One pivot on a tool box carries two moving pieces at once: a 2 mm link and, outside it, a 1.2 mm handle leg. Both have 6.4 mm eyes and 0.06 mm of powder paint on each face. Design the pin that holds them.

Start from the top of a boss on the tray's end wall, flat over 8 mm. The wall is 0.6 mm steel with a 4.4 mm hole, painted before assembly. Behind it is the inside of the tray, where tools and fingers go, so keep what stands there under 2 mm and smooth.

Link and leg must both turn freely for the life of the box, with 0.1 to 0.3 mm of end play in total, without adjustment by the assembler. In a hard lift the leg pulls sideways with 147 N and the link pulls back. Air is damp. A box has four of these pivots: 160,000 a year, in a low-price product.

Free turning without adjustment means that the pin itself must set the gap. I use a shoulder rivet: the shoulder seats on the boss, and its length is the two painted eyes plus the play, 2.12 + 1.32 + 0.2 = 3.64 mm. Setting the tail clamps the boss, not the link and leg. At the extremes of sheet and coat, a few pivots will have less than 0.1 mm.

The shoulder is 6 mm thick. The leg pulls at most 3 mm from the boss, so even the hollow tail sees at most 147 x 3 / 4.8 = 92 MPa. An 8.5 mm domed head, 1.5 mm high, covers the eyes.

The tail is 4 mm, hollow with a 2.8 mm bore, so it rolls over behind the wall at a modest force into a smooth ring 6.4 mm across and 0.7 mm high. I estimate 4 kN, to be tested; on the shoulder's 28 mm² that is about 140 MPa.

Cold heading from C10C wire suits the shape and the price. Zinc under the paint protects the running faces and the rolled edge.

CAD program (CadQuery, mm):

```python
"""Handle rivet."""

import math

import cadquery as cq

END_T = 0.6
COAT = 0.06  # powder: the pieces are drawn bare, and the fits leave room for it
LINK_T = 2
LEG_T = 1.2
HEAD_D, HEAD_H = 8.5, 1.5
SHOULDER_D = 6
END_PLAY = 0.2
TAIL_D = 4
TAIL_BORE = 2.8
CLINCH_D = 6.4
CLINCH_H = 0.7
HANDLE_EYES = [LINK_T, LEG_T]


def rivet_dome(top):
    """A point halfway out on the dome, which is level at the axis."""
    rise = HEAD_H - HEAD_H / 3
    radius = ((HEAD_D / 2) ** 2 + rise**2) / (2 * rise)
    x = HEAD_D / 4
    return (x, top + HEAD_H - radius + math.sqrt(radius**2 - x**2))


def shoulder_length(eyes):
    return sum(t + 2 * COAT for t in eyes) + END_PLAY


eyes = HANDLE_EYES

top, bore = shoulder_length(eyes), TAIL_BORE / 2
result = (
    cq.Workplane("XZ")
    .moveTo(0, 0)
    .lineTo(bore, 0)
    .lineTo(bore, -END_T)
    .threePointArc(((bore + CLINCH_D / 2) / 2, -END_T - CLINCH_H), (CLINCH_D / 2, -END_T))
    .lineTo(TAIL_D / 2, -END_T)
    .lineTo(TAIL_D / 2, 0)
    .lineTo(SHOULDER_D / 2, 0)
    .lineTo(SHOULDER_D / 2, top)
    .lineTo(HEAD_D / 2, top)
    .lineTo(HEAD_D / 2, top + HEAD_H / 3)
    .threePointArc(rivet_dome(top), (0, top + HEAD_H))
    .close()
    .revolve(360, (0, 0, 0), (0, 1, 0))
)
```
